In a robot vacuum cleaner a toothed belt drives the floor roller. This part holds motor, pulley bearing and belt in line on the roller's housing. Datum: the roller's axis at the housing's mounting face; x toward the motor, z outboard, in mm.
- Bearing 6801 (12 x 21 x 5) on the roller's axis, z −2.2 to 2.8. The housing has the upper half of a 24.3 hole there, and the chassis goes on round it below. A roller disc turns at z −3.6, and its hair must stay out.
- Housing lugs for 2.9 screws at (17.6, −18.7) and (7.5, 24).
- Motor at x 39, face at z 0: boss 10 across, M2.5 screws at y ±8. It must shift 0.5 each way to set the belt. It may reach 100 °C after a stall.
- Large pulley flange 28 across, from z 3.2; belt and pulley flanges end at z 11.6.
- Cover at z 12, with 2.2 screws at (24, ±11.8) and (49.4, 0). Its lip fits inside the case's wall with 0.1 of play, and it holds a bearing 685 for the large pulley's outer end, z 7.6 to 12.6.
- Roller torque up to 0.15 N m, at a pitch radius of 13.4.
- 30,000 a year.

A motor that may reach 100 °C rules out ABS, which softens there, so the case is moulded in PA6. The belt pulls with 0.15 / 0.0134 = 11 N between the axes. It runs at z 7.4, between bearings whose middles lie at z 0.3 and 10.1, so the cover's bearing takes 11 x 7.1 / 9.8 = 8 N and the case's bearing 3 N. The 2 mm floor carries the motor and the case's bearing; the cover passes its 8 N to the case's wall through its lip and screws. The force thus stays within case and cover, and the cover must be on before the roller is loaded.

The bearing sits in a boss 24 mm across, which also centres the case in the 24.3 hole of housing and chassis. The core forms its seat from the open side. Below the bearing a 1 mm lip ends 0.4 from the turning disc and leaves hair little way in.

The wall is 1.5 thick and ends at z 12. Its inside clears the 28 mm flange by 0.6. At the motor's end it is 11.5 in radius, enough for the screw heads. Motor boss and screws lie in slots that give the 0.5 of shift each way, so no tensioner is needed. Two flat ears reach the housing's lugs.

The model, in CadQuery:

```python
"""Belt case."""

import math
import cadquery as cq

WALL = 2
DRAFT = 0.6  # degrees
CLEAR = 3.2
SMALL_PILOT = 1.7
SMALL_BOSS = 4.8
ROLLER_Z = 20
BELT_SEAT_X = 73
BELT_ANGLE = 54
BELT_CASE_H = 12
BELT_PITCH, BELT_TEETH, PULLEY_TEETH = 2, 68, (42, 14)  # GT2 belt
PULLEY_R = [n * BELT_PITCH / (2 * math.pi) for n in PULLEY_TEETH]
BELT_RUN = BELT_PITCH * (BELT_TEETH - sum(PULLEY_TEETH) / 2)
BELT_C = (BELT_RUN + math.sqrt(BELT_RUN**2 - 8 * (PULLEY_R[0] - PULLEY_R[1]) ** 2)) / 4
BELT_CASE_R, BELT_SET = (16.2, 13), 0.5
PULLEY_BEARING = (12, 14.9, 21, 5)
PULLEY_BEARING_Z = -2.2
PULLEY_BOSS = 24
PULLEY_BOSS_Z = -3.2
BELT_EARS = [(25.5, 23.2), (-15, 40.2)]  # in the robot: y forward from the roller's axis, z up from the floor; BELT_FRAME turns them into the case's x and y
BELT_SCREWS = [(24, -11.8), (24, 11.8), (BELT_C + 10.4, 0)]


def polar(r, degrees, centre=(0, 0)):
    return centre[0] + r * math.cos(math.radians(degrees)), centre[1] + r * math.sin(math.radians(degrees))


def discs(d, z0, z1, draft=0, centres=((0, 0),)):
    """Extrudes circles from z0 to z1, narrowing by the draft on the way."""
    return cq.Workplane(origin=(0, 0, z0)).pushPoints(list(centres)).circle(d / 2).extrude(z1 - z0, taper=draft)


def belt_outline(z, grow=0):
    """Two circles and the tangents between them."""
    ra, rb = BELT_CASE_R[0] + grow, BELT_CASE_R[1] + grow
    b = (BELT_C, 0)
    turn = math.degrees(math.acos((ra - rb) / BELT_C))
    return (
        cq.Workplane(origin=(0, 0, z))
        .moveTo(*polar(ra, turn))
        .threePointArc((-ra, 0), polar(ra, -turn))
        .lineTo(*polar(rb, -turn, b))
        .threePointArc(polar(rb, 0, b), polar(rb, turn, b))
        .close()
    )


BELT_FRAME = cq.Plane((BELT_SEAT_X, 0, ROLLER_Z), (0, *polar(1, BELT_ANGLE)), (1, 0, 0))
BELT_EAR_SPOTS = [BELT_FRAME.toLocalCoords(cq.Vector(BELT_SEAT_X, y, z)).toTuple()[:2] for y, z in BELT_EARS]

mouth = PULLEY_BEARING_Z + PULLEY_BEARING[3]

case = belt_outline(0).extrude(WALL)
for x, y in BELT_EAR_SPOTS:
    case = case.union(cq.Workplane().center(x, 0.75 * y).slot2D(abs(y) / 2 + 7.2, 7.2, 90).extrude(WALL))
case = case.union(belt_outline(WALL).extrude(BELT_CASE_H - WALL, taper=DRAFT))
case = case.cut(belt_outline(BELT_CASE_H, -1.5).extrude(WALL - BELT_CASE_H, taper=DRAFT))

# Bosses that stand on the plate, with tapered holes for thread-forming screws
boss_foot = SMALL_BOSS + 2 * (BELT_CASE_H - WALL) * math.tan(math.radians(DRAFT))
case = case.union(discs(boss_foot, WALL, BELT_CASE_H, DRAFT, BELT_SCREWS))
case = case.cut(discs(SMALL_PILOT + 0.06, BELT_CASE_H, WALL, DRAFT, BELT_SCREWS))

case = case.union(discs(PULLEY_BOSS, 0, PULLEY_BOSS_Z, DRAFT))
case = case.union(discs(PULLEY_BOSS, WALL, mouth))

# Bore for a pressed bearing: straight over its last 2.8 mm, behind a drafted lead
bore = PULLEY_BEARING[2]
case = case.cut(discs(bore - 0.05, mouth, PULLEY_BEARING_Z))
case = case.cut(discs(bore + 0.03, mouth, PULLEY_BEARING_Z + 2.8, DRAFT))
case = case.cut(discs(bore + 0.03 + 2 * 0.3 + 0.2, mouth + 0.1, mouth - 0.35, 45))
case = case.cut(discs(PULLEY_BEARING[1] + 2, PULLEY_BOSS_Z, PULLEY_BEARING_Z))  # the roller's cap runs close behind this lip, and keeps hair out

for y, r in ((0, 5.1), (-8, 1.4), (8, 1.4)):  # the motor slides in these slots to set the belt
    case = case.cut(cq.Workplane().center(BELT_C, y).slot2D(2 * (BELT_SET + r), 2 * r).extrude(WALL))
case = case.cut(discs(CLEAR, 0, WALL, centres=BELT_EAR_SPOTS))

result = case
```
